We need the slanting piece at each front corner of an underwater vehicle's low frame. It joins the front beam to the side rail. Both neighbours are 76.2 mm square 6061-T6 tube with 7.94 mm walls, level with this piece.

Take the middle of its outer face, at half height, as datum. That face is 479 mm long. At one end the front beam turns away by 20°, at the other the side rail by 70°.

A plastic bumper lies on the outer face, held by two level M10 bolts at ±130 mm that pass right through. A round foot pad hangs underneath on an upright M10 bolt, 185 mm from the datum toward the rail and 38.1 mm behind the outer face.

A welded deck on top steadies both ends. The worst load is 20 kN in the middle of the outer face. Seawater and salt spray; four a year.

The same 76.2 mm square 6061 tube as the neighbours gives flush faces and a weld between like metals. At four a year it is sawn from stock and drilled in a jig.

Each end is cut at half the angle of its joint: 10° at the front beam and 35° at the rail. The sections then meet all round, and no end plate is needed. The outer face keeps its 479 mm and the inner one comes to 412 mm.

A 20 kN knock over the 446 mm centre line gives 20 × 0.446 / 4 = 2.2 kN m. With a section modulus of 42,000 mm³ that is 53 MPa, about half of what 6061 keeps beside a weld.

The three 11 mm holes go through both walls, so bolts and lock nuts hold bumper and foot pad. The upright hole lies on the centre line, 55 mm from the nearest level one, so the bolts don't meet.

The model, in OpenSCAD:

```openscad
// Porch corner.
//
// x runs toward the rail and y inward. The origin lies on the tube's centre line, 38.1 mm behind the middle of the outer face.

$fn = 96;

eps = 0.1;
M10_CLEARANCE = 11;
HALF = 900;  // half of the vehicle's width
TUBE = 76.2;
TUBE_WALL = 7.94;
TUBE_CORNER = 10;
PORCH_HALF = 450;
PORCH_ANGLE = 20;
PORCH_SIDE = (HALF - PORCH_HALF) / cos(PORCH_ANGLE);
BUMPER_BOLT = 130;
FOOT_PAD_BOLT = 185;


module centred(w, h, r) {
    offset(r = r) square([w - 2 * r, h - 2 * r], center = true);
}

// Frame tube along x, TUBE high, its ends mitred in plan.
module box_tube(width, x0, x1, mitres = [0, 0]) {
    a = width * tan(mitres[0]);
    b = width * tan(mitres[1]);
    intersection() {
        translate([x0 - width, 0, 0])
            rotate([90, 0, 90])
                linear_extrude(x1 - x0 + 2 * width)
                    difference() {
                        centred(width, TUBE, TUBE_CORNER);
                        centred(width - 2 * TUBE_WALL, TUBE - 2 * TUBE_WALL, TUBE_CORNER - TUBE_WALL);
                    }
        linear_extrude(2 * TUBE, center = true)
            polygon([[x0 - a, -width], [x1 - b, -width], [x1 + b, width], [x0 + a, width]]);
    }
}

// Its outer face, on -y, is length long.
module porch_tube(length, mitres, bolt) {
    a = TUBE / 2 * tan(mitres[0]);
    b = TUBE / 2 * tan(mitres[1]);
    difference() {
        box_tube(TUBE, -length / 2 + a, length / 2 + b, mitres);
        for (s = [-1, 1])
            translate([s * bolt, 0, 0])
                rotate([90, 0, 0])
                    cylinder(d = M10_CLEARANCE, h = TUBE + 2 * eps, center = true);
    }
}


difference() {
    porch_tube(PORCH_SIDE, [PORCH_ANGLE / 2, (PORCH_ANGLE - 90) / 2], BUMPER_BOLT);
    translate([FOOT_PAD_BOLT, 0, 0])
        cylinder(d = M10_CLEARANCE, h = TUBE + 2 * eps, center = true);
}
```
